A side plate for the frame that carries both shell hinges of a demolition grab; 300 a year.

- Datum: the hinge line, midway between the hinges.
- Hinge bosses, 120 mm in diameter, 294 mm to each side.
- Top plate: underside 206 mm above the datum, 480 mm long.
- Belly plate: upper face 96 mm below, flat to 206 mm each side, then rising at 24 degrees to the bosses, with a 24 mm bend radius.
- A hose union sits behind the plate on the centreline, 180 mm up. A fitter needs to get a spanner on its 36 mm nut from outside.
- At worst the closing cylinder pulls the two bosses apart with 265 kN per plate.
- Outdoors, among falling rubble.

The pull runs from boss to boss along the hinge line, so I want equal steel above and below it. The lower edge is given, 96 mm down. The spanner opening is 112 mm wide and stops 98 mm above the line. The remaining web, 194 mm high, then has its middle within 1 mm of the pull and is hardly bent by it.

At 15 mm thick that web carries 265,000 / (194 x 15) = 91 MPa, a quarter of what S355 bears. The opening ends in a full radius, so no corner concentrates the stress, and runs up to the top plate, which closes it.

Each end is a half-round cup, 0.2 mm larger in radius than the boss: it locates the boss and gives a long weld. Slanted edges run from there to the ends of the top plate. All of this is one laser-cut outline.

The model, in build123d:

```python
"""Frame side. x across the frame and y up, from the middle of the hinge line."""

import math
from build123d import *

def polar(centre, radius, angle):
    return centre[0] + radius * math.cos(math.radians(angle)), centre[1] + radius * math.sin(math.radians(angle))


def heading(a, b):
    return math.degrees(math.atan2(b[1] - a[1], b[0] - a[0]))


ROOT = 0.2  # gap left all round for a weld where a piece passes through a plate
HINGE_X, HINGE_Z = 294, 506
FRAME_TOP = 712
TOP_X = 240
SIDE_T = 15
BOSS_R = 60
SIDE_FOOT = polar((HINGE_X, 0), BOSS_R, 82)  # where the slanting edge meets the boss
ACCESS_W, ACCESS_Z = 112, 604
BELLY_Z = 398
BELLY_T = 12
BELLY_X = 206
BELLY_ANGLE = 24
BELLY_R = 24
KNEE = (BELLY_X, BELLY_Z + BELLY_T - HINGE_Z)
KNEE_OFF = math.radians(heading(KNEE, (HINGE_X, 0)) - BELLY_ANGLE)
KNEE_SPAN = math.dist(KNEE, (HINGE_X, 0))
BELLY_RISE = KNEE_SPAN * math.cos(KNEE_OFF) - math.sqrt(BOSS_R**2 - (KNEE_SPAN * math.sin(KNEE_OFF)) ** 2)  # from the knee to the boss


def outline(*bends):
    """A face bounded by arcs (x, y, r) and the tangents between them, anticlockwise: r = 0 is a corner, r < 0 a hollow."""
    runs = []
    for a, b in zip(bends, bends[1:] + bends[:1]):
        way = heading(a, b) + math.degrees(math.asin(max(-1, min(1, round((a[2] - b[2]) / math.dist(a[:2], b[:2]), 12)))))
        runs.append((polar(a, a[2], way - 90), polar(b, b[2], way - 90), polar((0, 0), 1, way)))
    with BuildSketch() as flat:
        with BuildLine():
            for bend, (_, start, way), (end, far, _) in zip(bends, runs[-1:] + runs, runs):
                if bend[2]:
                    TangentArc(start, end, tangent=way)
                if math.dist(end, far) > 1e-3:
                    Line(end, far)
        make_face()
    return flat.sketch


def belly_knee(radius):
    """A bend of the belly, with the inner one's centre."""
    return BELLY_X - BELLY_R * math.tan(math.radians(BELLY_ANGLE / 2)), KNEE[1] + BELLY_R, radius


half = [belly_knee(BELLY_R), (*polar(KNEE, BELLY_RISE, BELLY_ANGLE), 0), (*SIDE_FOOT, 0), (TOP_X, FRAME_TOP - HINGE_Z, 0)]
with BuildPart() as side:
    with BuildSketch():
        add(outline(*half, *[(-x, y, r) for x, y, r in half[::-1]]))
        with Locations((-HINGE_X, 0), (HINGE_X, 0)):
            Circle(BOSS_R + ROOT, mode=Mode.SUBTRACT)
        with Locations((0, FRAME_TOP - HINGE_Z)):
            SlotOverall(2 * (FRAME_TOP - ACCESS_Z), ACCESS_W, rotation=90, mode=Mode.SUBTRACT)
    extrude(amount=SIDE_T)

result = side.part
```
